This part feeds current into one limb of a soft, heated crawler and carries one of its rear feet. The whole crawler weighs only 0.33 g, so every hundredth of a gram counts.

Dimensions are from the middle of the limb's end:
- The limb is 4.5 mm wide. It is 0.5 mm of silicone with a 0.03 mm conductive film on top, and 0.02 mm of conductive ink goes over the film. Its end bulges out by 0.2 mm.
- The foot is a copper wire with a shank that lies on top, from 4 mm inside the end outward, centred 1.75 mm to one side. It is soldered on.
- A neighbour of opposite polarity stands 1 mm away, so nothing may project sideways.

It passes up to 0.15 A, and the foot bears 0.8 mN. Soldering heat must not reach the limb. Forty are needed a year.

Copper foil of 0.05 mm solders well and carries 0.15 A with ease. Folded round the limb's end it weighs about 0.02 g; 0.3 mm sheet would weigh six times as much.

The strip is cut 4.5 mm wide, the limb's own width, so the 1 mm gap to the other pole stays clear. Its two leaves are 4 mm long: the upper one gives the foot's shank a 4 mm seat, and the lower one grips the silicone. Closed, they stand 0.55 mm apart, the thickness of limb and ink together. The fold's inside radius is half of that, 0.275 mm, which leaves room for the 0.2 mm bulge.

It is first folded only to a V that gapes by 20°. In that state it gets its foot soldered on, away from the limb. It then slides over the end and is closed on wet ink above and silicone adhesive below.

The model, in build123d:

```python
"""Electrode clamp, closed. Its origin is at the limb's end, midway across its width, between silicone and film; x points off the end and z out of the film."""

from math import radians
from build123d import *

BODY_W = 10
SLIT_W = 1
SILICONE_T = 0.5
FILM_T = 0.03
LIMB_W = (BODY_W - SLIT_W) / 2
FOIL_T = 0.05
CLAMP_LAP = 4
INK_T = 0.02


def fold_section(lap, bottom, top, thickness, gape=0):
    """A foil folded round the body's end, with its inside between two heights, and its lower leaf open by gape."""
    radius = (top - bottom) / 2
    with BuildSketch(Plane.XZ) as fold:
        with BuildLine():
            leaves = []
            for out in (0, thickness):
                upper = Line((-lap, top + out), (0, top + out))
                nose = JernArc(upper @ 1, (1, 0), radius + out, gape - 180)
                lower = Line(nose @ 1, nose @ 1 + (nose % 1) * (lap + radians(gape) * (radius + thickness / 2)))
                leaves.append((upper @ 0, lower @ 1))
            for inside, outside in zip(*leaves):
                Line(inside, outside)
        make_face()
    return fold.sketch


CLAMP_FOLD = (CLAMP_LAP, -SILICONE_T, FILM_T + INK_T, FOIL_T)
gape = 0

with BuildPart() as clamp:
    extrude(fold_section(*CLAMP_FOLD, gape), amount=LIMB_W / 2, both=True)

result = clamp.part
```
